Round the space under a hot rotating plate we need a wall. It keeps the edge hot, and keeps process gas out of the heater room.

Heights are from the chamber floor, radii from the plate's axis. The plate is 280.1 in radius, with its underside at 128 and its top at 150. It runs at 1,050 °C and grows 1.3 in radius. Hydrogen fed in below must leave only by a narrow gap along the plate's rim, at least 15 long. The plate must never touch the wall.

Outside, a graphite ring with a bore of 284.9 radius sits between heights 113 and 125. Above, a loose cover ring with a bore of 270 radius reaches in over the wall, with its underside at 156; it is lifted off first. The floor is cooled, and can be grooved up to 6 deep to suit. The wall must lift out from above without tools.

Ammonia and hydrogen; 60 a year.

Thin molybdenum takes the heat and the gases, and leads little heat down to the floor. The wall is 1 mm sheet, cut, rolled into a cylinder and welded along one seam.

Its inner radius is 283, which leaves 2.9 to the cold plate. The plate's growth of 1.3 takes less than half of that, and the wall grows outward as well.

It is 152 high. With 6 in the floor's groove, its top stands at 146, so it laps the plate's rim by 18 and ends 4 below the plate's top. The groove locates it and its weight holds it, so it lifts straight out once the cover ring is off.

The tight place is outside, where 0.9 is left to the graphite ring. Both grow as they heat, but this gap should be checked on the first hot run.

The part in CadQuery (millimetres):

```python
"""Side shield; z = 0 is its foot, 6 below the top of the chamber floor."""

import cadquery as cq

PLATE_T = 22
FLOOR_T = 30
WEB = 3.9
SIDE_SHIELD_R = 283
SLEEVE_SUNK = 6
RIM_LAP = 18
SHIELD_T = 1
SEAL_L = 110
BELL_H = 65
MOTOR_L = 115
DECK = MOTOR_L + BELL_H + SEAL_L + WEB + FLOOR_T  # top of the chamber floor
PLATE_TOP, SLEEVE_Z = DECK + 150, DECK - SLEEVE_SUNK
PLATE_Z = PLATE_TOP - PLATE_T
SIDE_SHIELD_H = PLATE_Z + RIM_LAP - SLEEVE_Z

inner = SIDE_SHIELD_R
outer = SIDE_SHIELD_R + SHIELD_T
height = SIDE_SHIELD_H

result = cq.Workplane("XY").circle(outer).circle(inner).extrude(height)
```
